Two of these arms join a robot's bay door to its upright hinge shaft, 10 mm in diameter with a flat 4 mm from the axis, which faces along the door when it is shut. From that axis, with the door shut, the door's boss faces lie 29 mm outward, with 3.5 mm screws at 31.5 and 101.5 mm along the door, in pairs 28 mm apart in height. From 37.5 mm along, an inner panel lies 22 mm outward, and the screw heads, 2.9 mm high, must clear it. Round the hinge the door's skin is curved, with an inside radius of 53 mm about an upright line 13 mm inward and 41.5 mm along, and the arm must fit inside it. The door swings 105 degrees; then the arms themselves must stop it against a fixed 16 mm sleeve, centred 12 mm outward and 20 mm along. Someone may push the open door's edge with 100 N, 405 mm from the axis. Each arm has up to 65 mm of height. That makes 8,000 arms a year.

Each arm takes half of 100 N × 405 mm, or 20 N m. Its shape is the same all the way up, so one extruded profile in 6063-T6, sawn to 60 mm, gives hub, arm and stop together.

The arm is 5.5 mm thick at the root. At the first screw row 18.7 N m acts on a net 264 mm³, or 71 MPa. It tapers to 3.5 mm at the tip, since only 7 mm lie between boss face and panel there: the heads clear by 0.6 mm.

The stop is a 5 mm tail on the hub. It meets the sleeve 20.8 mm from the axis with 975 N, which bends its root with about 46 MPa. The push thus goes straight to the stop and does not twist the shaft.

The 18 mm hub is drilled, then broached for the flat, so the door cannot slip round. A set screw on the flat fixes the height. Of the whole arm, the hub comes nearest the door's curved skin: its axis lies 43.5 mm from the curve's, so 53 − 43.5 − 9 leaves 0.5 mm.

CAD program (CadQuery, mm):

```python
"""Hinge arm, placed as with the door shut. The origin is on the shaft's axis at the arm's foot; X points outward, and the door runs toward -Y."""

import math
import cadquery as cq

SIDES = (1, -1)
HINGE, DOOR_SWING = (187, 195.5), 105  # the shaft's axis, measured like PAD_X, PAD_Y, ARM_TIP_Y and DOOR_STOP from the robot's origin; the swing in degrees
PAD_X = 216
PAD_Y = (146, 164)
HINGE_ARM_H, ARM_ROOT_T, ARM_TIP_T, ARM_TIP_Y, ARM_ROW = 60, 5.5, 3.5, 94, 14
ARM_HOLES = [(y, s * ARM_ROW) for y in (PAD_Y[1], ARM_TIP_Y) for s in SIDES]
DOOR_STOP = (199, 175.5)
TAIL_W = 5
TAIL_L = 22.5
SLEEVE_D = 16
SHAFT_D = 10
SHAFT_FLAT = 4


def flatted_bore(d, flat, height, turn):
    """A bore with its flat toward -X, turned about Z."""
    half = math.sqrt((d / 2) ** 2 - flat**2)
    return (
        cq.Workplane("XY")
        .moveTo(-flat, -half)
        .threePointArc((d / 2, 0), (-flat, half))
        .close()
        .extrude(height)
        .rotate((0, 0, 0), (0, 0, 1), turn)
    )


SHAFT_TURN, ARM_PLAY, HUB_D = 90, 0.05, 18


def hinge_profile():
    """The arm, which tapers along the leaf, and the tail that meets the sleeve on the door's post at the end of the swing."""
    x, post = PAD_X - HINGE[0], (DOOR_STOP[0] - HINGE[0], DOOR_STOP[1] - HINGE[1])
    root, thin, end = (y - HINGE[1] for y in (PAD_Y[0], ARM_TIP_Y + 6, ARM_TIP_Y - 6))
    tail = math.degrees(math.atan2(post[1], post[0]) - math.asin((SLEEVE_D + TAIL_W) / 2 / math.hypot(*post))) - DOOR_SWING
    points = [(3, 6), (19, -1), (x, -11.5), (x, end), (x - ARM_TIP_T, end), (x - ARM_TIP_T, thin), (x - ARM_ROOT_T, root), (x - ARM_ROOT_T, -14), (2, -3.5)]

    leaf = cq.Workplane("XY").polyline(points).close().extrude(HINGE_ARM_H)
    for point, r in zip(points, [0, 12, 4, 1, 1, 0, 0, 3, 0]):
        if r:
            leaf = leaf.edges(cq.selectors.NearestToPointSelector((*point, HINGE_ARM_H / 2))).fillet(r)

    stop = (
        cq.Workplane("XY")
        .box(TAIL_L, TAIL_W, HINGE_ARM_H, centered=(False, True, False))
        .edges("|Z and >X")
        .fillet(1)
        .rotate((0, 0, 0), (0, 0, 1), tail)
    )
    return cq.Workplane("XY").circle(HUB_D / 2).extrude(HINGE_ARM_H).union(leaf).union(stop)


screw_holes = (
    cq.Workplane("YZ", origin=(PAD_X - HINGE[0], 0, 0))
    .pushPoints([(y - HINGE[1], HINGE_ARM_H / 2 + z) for y, z in ARM_HOLES])
    .circle(3.8 / 2)
    .extrude(-ARM_ROOT_T)
)
hub_hole = cq.Workplane("XZ").center(0, HINGE_ARM_H / 2).circle(4 / 2).extrude(HUB_D)

result = (
    hinge_profile()
    .cut(flatted_bore(SHAFT_D + ARM_PLAY, SHAFT_FLAT + ARM_PLAY, HINGE_ARM_H, SHAFT_TURN))
    .cut(screw_holes)
    .cut(hub_hole)
)
```
